On a wafer aligner, a light beam must cross the rim of a turning 300 mm wafer, and this arm holds its optics. Heights are above the deck, distances from the turning axis, in mm. The arm bolts to a wall face at 102: M4 screws at heights 132.5 and 153.5, 4 in front of the axis plane, 3 mm dowels at 130.5 and 155.5, 4 behind it, and an 11 mm cable hole at 143, 3 behind. The rim, at radius 150, moves between 206.5 and 240.5. The beam stands vertical at 149.5 and is 3.2 wide. An emitter (21 × 18 × 9) goes below, a line sensor (38 × 10.5 × 9) above, and a presence sensor (9 × 19 × 6) looks at the rim at 213.5. The arm may reach out to 240 and up to 300. No lead may show in the cleanroom. A hand may push the upper end rearwards with 100 N. Yearly need: 300.

The optics must keep their line above and below a moving rim, so the arm is one C-shaped piece, milled from 6061 plate. Two jaws bolted to a back would add joints between emitter and receiver.

The upper jaw stands at 246.5 mm, 6 mm over the highest rim; the inner face of the back is 37 mm outside it. The cavities are cut from the rear: pockets 16 mm deep for the optics, a duct 8 mm wide and 12 deep for the leads, and the 3.2 mm beam slit. A thin sheet then closes the whole rear. A 4.2 mm hole in the back gives the presence sensor its view.

The hand stresses the lower jaw most: beside the emitter's pocket a strip of about 19 × 12 mm carries 12 N m of twist, some 20 MPa in shear. At the root the dowels take the twist. The front edges have a 1 mm chamfer.

The part in CadQuery (millimetres):

```python
"""Sensor arm. The origin lies in the axis plane, on the wall face 102 from the turning axis, at the root's underside 126 above the deck.
x points to the turning axis, so the arm lies at negative x; y points rearwards and z up."""

import math
import cadquery as cq


def grid(xs, ys):
    return [(x, y) for x in xs for y in ys]


def pair(pitch, middle=0):
    return middle - pitch / 2, middle + pitch / 2


def right(x, points):
    return cq.Workplane("YZ", origin=(x, 0, 0)).pushPoints(points)


def front(y, points):
    return cq.Workplane("XZ", origin=(0, y, 0)).pushPoints(points)


def back(y, points):
    return cq.Workplane("ZX", origin=(0, y, 0)).pushPoints([(z, x) for x, z in points])


PITCH = {2: 0.4, 2.5: 0.45, 3: 0.5, 4: 0.7, 5: 0.8, 6: 1, 8: 1.25}
CLEAR = {2: 2.4, 2.5: 2.9, 3: 3.4, 4: 4.5}
SUNK_HEAD, SINK = 2.24, 0.1
DOWEL = 3
TIGHT = 0.02  # off a hole that a dowel is pressed into
WIDTH = 206
SHEET = 1
SIDE_T = 9
SIDE_X = WIDTH / 2 - SHEET - SIDE_T / 2
ARM_T, ARM_CHAMFER = 20, 1
ARM_ROOT = (-SIDE_X - SIDE_T / 2, 0, 126)
ARM_BACK, ARM_INSIDE, ARM_TIP, ARM_TOP, ARM_JAW, ARM_ROOT_H, ARM_BEVEL = -104, -85, -30, 137, 120.5, 34, 17
ARM_KNEE, ARM_SLOPE, ARM_BELLY, ARM_BELLY_SLOPE = -17, 8, -47, 27
ARM_OUTLINE = [  # x, z, corner radius
    (0, 0, 0),
    (0, ARM_ROOT_H, 0),
    (ARM_KNEE, ARM_ROOT_H, 20),
    (ARM_INSIDE, ARM_ROOT_H + (ARM_KNEE - ARM_INSIDE) * math.tan(math.radians(ARM_SLOPE)), 11),
    (ARM_INSIDE, ARM_JAW, 4.5),
    (ARM_TIP, ARM_JAW, 0),
    (ARM_TIP, ARM_TOP, 12),
    (ARM_BACK + ARM_BEVEL, ARM_TOP, 8),
    (ARM_BACK, ARM_TOP - ARM_BEVEL, 8),
    (ARM_BACK, (ARM_BELLY - ARM_BACK) * math.tan(math.radians(ARM_BELLY_SLOPE)), 10),
    (ARM_BELLY, 0, 20),
]
ARM_REAR = ARM_T / 2 - SHEET
WAFER_R = 150
BEAM_R, SLIT_W, SLIT_FRONT = WAFER_R - 0.5, 3.2, -5
BEAM_X = -BEAM_R - ARM_ROOT[0]
SPINE_X = (ARM_BACK + ARM_INSIDE) / 2
EYE_Z, EYE_D = 87.5, 4.2
EMITTER_AT, EMITTER_SIZE, EMITTER_SCREWS = (-45, 22), (21, 18), [(-48, 18.5), (-39.5, 20.5)]
RECEIVER_AT, RECEIVER_SIZE, RECEIVER_SCREWS = (-59, 128.5), (38, 10.5), [(-73, 125.5), (-65, 127.5)]
OPTIC_FLOOR = -7
PRESENCE_AT = (SPINE_X + 1, EYE_Z)
PRESENCE_SIZE = (9, 19)
PRESENCE_PITCH = 11
DUCT_W, DUCT_FLOOR, DUCT_Z, DUCT_BEND, ARM_POCKET_R = 8, -3, 17, 14, 3.5
DUCT = [(DUCT_W, DUCT_Z), (-54, DUCT_Z), (SPINE_X, 37), (SPINE_X, RECEIVER_AT[1]), (RECEIVER_AT[0], RECEIVER_AT[1])]
ARM_SCREWS, ARM_DOWELS = grid([-4], pair(21, DUCT_Z)), grid([4], pair(25, DUCT_Z))
ARM_COVER_SCREWS = [(-18, 7), (-18, 27), (-66, 35), (-101, 60), (-101, 108), (-85.5, 120.5), (-35, 126)]


def drilled(places, profile):
    """Cutters turned from (radius, height) points, one at each place."""
    cutter = cq.Workplane("XZ").polyline([(0, 0), *profile]).close().revolve(360, (0, 0, 0), (0, 1, 0)).val()
    return places.eachpoint(lambda place: cutter.moved(place), useLocalCoordinates=True)


def stepped(places, d, depth, core, core_depth):
    """A blind hole over a narrower one with a drill point."""
    tip = core_depth + core / 2 / math.tan(math.radians(59))
    return drilled(
        places,
        [(d / 2, 0), (d / 2, -depth), (core / 2, -depth), (core / 2, -core_depth), (0, -tip)],
    )


def tapped(places, size, depth):
    """A blind thread; its core hole goes three pitches further."""
    return stepped(places, size, depth, size - PITCH[size], depth + 3 * PITCH[size])


def reamed(places, d, depth):
    """A blind H7 hole below which the drill runs on."""
    return stepped(places, d, depth, round(d - 0.2, 1), depth + 1)


def countersunk(places, size, through):
    r = CLEAR[size] / 2
    mouth = SUNK_HEAD * size / 2 + SINK
    return drilled(places, [(mouth, 0), (r, r - mouth), (r, -through), (0, -through)])


rear = cq.Plane.named("XZ", origin=(0, ARM_REAR, 0))


def seat(at, size, floor):
    return (
        cq.Workplane(rear)
        .moveTo(*at)
        .rect(size[0] + 1, size[1] + 1)
        .extrude(ARM_REAR - floor)
        .edges("|Y")
        .fillet(ARM_POCKET_R)
    )


arm = cq.Workplane(rear).polyline([(x, z) for x, z, _ in ARM_OUTLINE]).close().extrude(ARM_T - SHEET)
for x, z, radius in ARM_OUTLINE:
    if radius:
        arm = arm.edges("|Y").edges(cq.selectors.NearestToPointSelector((x, 0, z))).fillet(radius)
arm = arm.faces("<Y").edges("not >X").chamfer(ARM_CHAMFER)

duct = (
    cq.Wire.makePolygon([cq.Vector(x, ARM_REAR, z) for x, z in DUCT])
    .fillet(DUCT_BEND)
    .offset2D(DUCT_W / 2)
)
arm = arm.cut(cq.Workplane(rear).newObject(duct).toPending().extrude(ARM_REAR - DUCT_FLOOR))
arm = arm.cut(seat(PRESENCE_AT, PRESENCE_SIZE, DUCT_FLOOR))
for at, size in ((EMITTER_AT, EMITTER_SIZE), (RECEIVER_AT, RECEIVER_SIZE)):
    arm = arm.cut(seat(at, size, OPTIC_FLOOR))
slit = (
    cq.Workplane(rear)
    .moveTo(BEAM_X, (EMITTER_AT[1] + RECEIVER_AT[1]) / 2)
    .rect(SLIT_W, RECEIVER_AT[1] - EMITTER_AT[1])
    .extrude(ARM_REAR - SLIT_FRONT)
)
arm = arm.cut(slit)

arm = arm.cut(right(ARM_INSIDE, [(0, EYE_Z)]).circle(EYE_D / 2).extrude(-6))
arm = arm.cut(countersunk(front(-ARM_T / 2, EMITTER_SCREWS + RECEIVER_SCREWS), 2, ARM_T / 2 + OPTIC_FLOOR))
arm = arm.cut(tapped(back(DUCT_FLOOR, grid([PRESENCE_AT[0]], pair(PRESENCE_PITCH, EYE_Z))), 2, 4.6))
arm = arm.cut(tapped(back(ARM_REAR, ARM_COVER_SCREWS), 2, 5))
arm = arm.cut(tapped(right(0, ARM_SCREWS), 4, 8.5))
arm = arm.cut(reamed(right(0, ARM_DOWELS), DOWEL - TIGHT, 6.5))

result = arm
```
